- Main undercarriage of a 26 kg unmanned aircraft that lands on mown grass. It must carry both main wheels and be their springing.
- It bolts under a flat belly with four M6, 32 mm fore and aft by 60 mm across.
- The wheels are 100 mm in diameter and 530 mm apart; their axles lie 227 mm below the belly. Each runs on an M6 axle bolt, with the wheel's middle 16 mm outside the face that carries it.
- Landing: 1.8 m/s of sink on both wheels, with the wing still carrying the weight. No lasting bend is allowed, and tyres are not to be counted.
- After an emergency descent by parachute, at about 5 m/s, it may bend, but must be quick to change.
- Mud, wet grass and stones. 40 a year.

The landing brings 0.5 × 26 × 1.8² = 42 J. A single bow of 6 mm aluminium 7075-T6 stores that by bending, with no pivots to clog or wear. It is laser-cut flat, both legs are rolled to a 147 mm inside radius, and the holes are drilled afterwards.

Each wheel then sees about 920 N. The flat middle ends 96 mm out, where the bow is 62 mm wide: 920 × 169 / 372 = 418 MPa, against a yield near 500.

At the bolts the lever is longer, 235 mm, and two holes take 13 mm from the width. Left at 62 mm, the bow would reach about 740 MPa there and bend for good. So it widens to 100 mm, which brings the stress back to about 415 MPa. Toward the axles the lever shrinks, and the legs taper to 28 mm.

Paint keeps the wet off. Four bolts release it after a parachute landing.

CAD program (CadQuery, mm):

```python
"""Main bow. Both legs in one spring, which without the tyres takes a sink of 2.15 m/s at 26 kg; it lies on its back, x across the aircraft."""

import cadquery as cq

POD_Z = 354  # the seam between hull and deck, at the widest line
HULL_DROP = 77
POD_BOTTOM = POD_Z - HULL_DROP
WHEEL_D = 100
TRACK = 530
AXLE_Z = WHEEL_D / 2
WHEEL_BEARING = (6, 19, 6, 10.2)
BEARING_GAP = 6
WHEEL_SPACER = 7
WHEEL_OFFSET = BEARING_GAP / 2 + WHEEL_BEARING[2] + WHEEL_SPACER
BOW_T, MAIN_R, MAIN_WIDE, MAIN_NARROW = 6, 147, 62, 28
MAIN_ROOT = 100  # its width between the bolts, against the belly
GEAR_BOLTS = (32, 60)

MAIN_FLAT = TRACK / 2 - WHEEL_OFFSET - BOW_T - MAIN_R
MAIN_DROP = POD_BOTTOM - AXLE_Z
MAIN_PLAN = [(s * x, w / 2) for s in (1, -1) for x, w in ((MAIN_FLAT, MAIN_WIDE), (GEAR_BOLTS[1] / 2 + 4, MAIN_ROOT))[::s]]  # one edge of the flat middle

wide = MAIN_FLAT + MAIN_R + BOW_T
bend = MAIN_R + BOW_T  # height at which the legs become straight
top = MAIN_DROP + MAIN_NARROW  # clear above the rounded leg ends

bow = (
    cq.Workplane("XZ")
    .moveTo(-wide, top)
    .lineTo(-wide, bend)
    .tangentArcPoint((-MAIN_FLAT, 0), relative=False)
    .lineTo(MAIN_FLAT, 0)
    .tangentArcPoint((wide, bend), relative=False)
    .lineTo(wide, top)
    .lineTo(wide - BOW_T, top)
    .lineTo(wide - BOW_T, bend)
    .tangentArcPoint((MAIN_FLAT, BOW_T), relative=False)
    .lineTo(-MAIN_FLAT, BOW_T)
    .tangentArcPoint((BOW_T - wide, bend), relative=False)
    .lineTo(BOW_T - wide, top)
    .close()
    .extrude(MAIN_WIDE, both=True)
)

# the legs taper to a round end with the axle hole
outline = (
    cq.Workplane("YZ")
    .moveTo(MAIN_WIDE / 2, -1)
    .lineTo(MAIN_WIDE / 2, BOW_T)
    .lineTo(MAIN_NARROW / 2, MAIN_DROP)
    .threePointArc((0, MAIN_DROP + MAIN_NARROW / 2), (-MAIN_NARROW / 2, MAIN_DROP))
    .lineTo(-MAIN_WIDE / 2, BOW_T)
    .lineTo(-MAIN_WIDE / 2, -1)
    .close()
    .moveTo(0, MAIN_DROP)
    .circle(6.1 / 2)
    .extrude(TRACK, both=True)
)

root = (
    cq.Workplane("XY")
    .polyline(MAIN_PLAN + [(-x, -y) for x, y in MAIN_PLAN])
    .close()
    .extrude(BOW_T)
)

bolts = (
    cq.Workplane("XY")
    .rarray(GEAR_BOLTS[1], GEAR_BOLTS[0], 2, 2)
    .circle(6.6 / 2)
    .extrude(BOW_T)
)

result = bow.intersect(outline).union(root).cut(bolts)
```
